This rod carries an air piston's force to a clamp linkage: 1.4 kN push at 7 bar, 67 mm stroke, two million cycles.

From its front shoulder, against the rod end, to its rear shoulder, against the piston, it measures 129.15 mm. Both neighbours have 7/16-20 threads, 17.5 mm deep. The rod end has a 15 mm pilot bore 4 mm deep, the piston one of 15.88 mm, 1.5 mm deep. Each joint is tightened to 20 N m, with a key in the piston; the rod needs a hold for a spanner.

It slides in a 15.9 mm bronze bush with a rubber seal and a wiper whose free lips close to 15.24 mm. At assembly the front end is pushed through them. In service the bush never comes nearer than 41 mm to the front shoulder. Make 2,000 a year.

The seals set the surface: the rod is C45, turned, ground undersize, hard chromed and polished to 15.84 mm over the chrome, which lets it run in the 15.9 mm bush and resist scoring. Strength is ample; the 9.4 mm thread reliefs see 1,400 / 69 = 20 MPa from the air and some 130 MPa from tightening.

Each end has a 15 mm stud, shorter than its 17.5 mm thread, so the shoulders seat. The reliefs, 2.5 mm long, let the thread run out before the shoulder.

The spanner flats, 13 mm across, could cut the seal lips at assembly. They therefore lie on a neck of 14.96 mm, which passes inside the 15.24 mm lips and also fits the rod end's pilot. The neck is 16 mm long. A ramp 1.6 mm long, at 15 degrees, then opens the lips onto the full diameter. Neck and ramp end within 18 mm of the front shoulder, so they never reach the bush in service.

The part in FreeCAD (millimetres):

```python
"""Piston rod. z runs rearward from the tip of the front stud; the front shoulder is at z = 15."""

import FreeCAD as App
import Part
from FreeCAD import Vector

ROD_THREAD = (11.11, 1.27)  # 7/16-20 UNF
LEAD_IN = 0.5
FRONT_T = 28.5
PISTON_GAP = 0.5
PISTON_PILOT = 1.5
TARGET_L = 14
PISTON_X = FRONT_T + PISTON_GAP
ROD_D = 15.84
ROD_STUD, RELIEF_D, RELIEF_W = 15, 9.4, 2.5
ROD_NECK_D, ROD_NECK_L, ROD_RAMP = 14.96, 16, 1.6  # neck and flats pass inside the free lips of the rod's seals
ROD_FLATS, ROD_FLATS_FROM, ROD_FLATS_W = 13, 5, 10
SHAFT_X = -115.5
CRANK = 31.75
OVER_CENTRE = 0.4
EYE_X = SHAFT_X - CRANK
FORK_X = EYE_X - OVER_CENTRE
EYE_LEAD = 0.3
END_SEAT = 35
ROD_X = FORK_X + END_SEAT - ROD_STUD
ROD_L = PISTON_X - TARGET_L + PISTON_PILOT + ROD_STUD - ROD_X


def turned(section):
    """The solid of a half section [(radius, z), ...] about z."""
    points = [Vector(r, 0, z) for r, z in section]
    face = Part.Face(Part.makePolygon(points + points[:1]))
    return face.revolve(Vector(0, 0, 0), Vector(0, 0, 1), 360)


rod, neck, stud, relief, front, rear = ROD_D / 2, ROD_NECK_D / 2, ROD_THREAD[0] / 2, RELIEF_D / 2, ROD_STUD, ROD_L - ROD_STUD
piston_rod = turned([(0, 0), (stud - 1, 0), (stud, 1), (stud, front - RELIEF_W), (relief, front - RELIEF_W), (relief, front), (neck - EYE_LEAD, front), (neck, front + EYE_LEAD),
                     (neck, front + ROD_NECK_L), (rod, front + ROD_NECK_L + ROD_RAMP), (rod, rear - LEAD_IN), (rod - LEAD_IN, rear), (relief, rear), (relief, rear + RELIEF_W),
                     (stud, rear + RELIEF_W), (stud, ROD_L - 1), (stud - 1, ROD_L), (0, ROD_L)])
# Spanner flats
for x in (ROD_FLATS / 2, -ROD_FLATS / 2 - ROD_D):
    piston_rod = piston_rod.cut(Part.makeBox(ROD_D, ROD_D, ROD_FLATS_W, Vector(x, -ROD_D / 2, front + ROD_FLATS_FROM)))

result = piston_rod
Part.show(result)
```
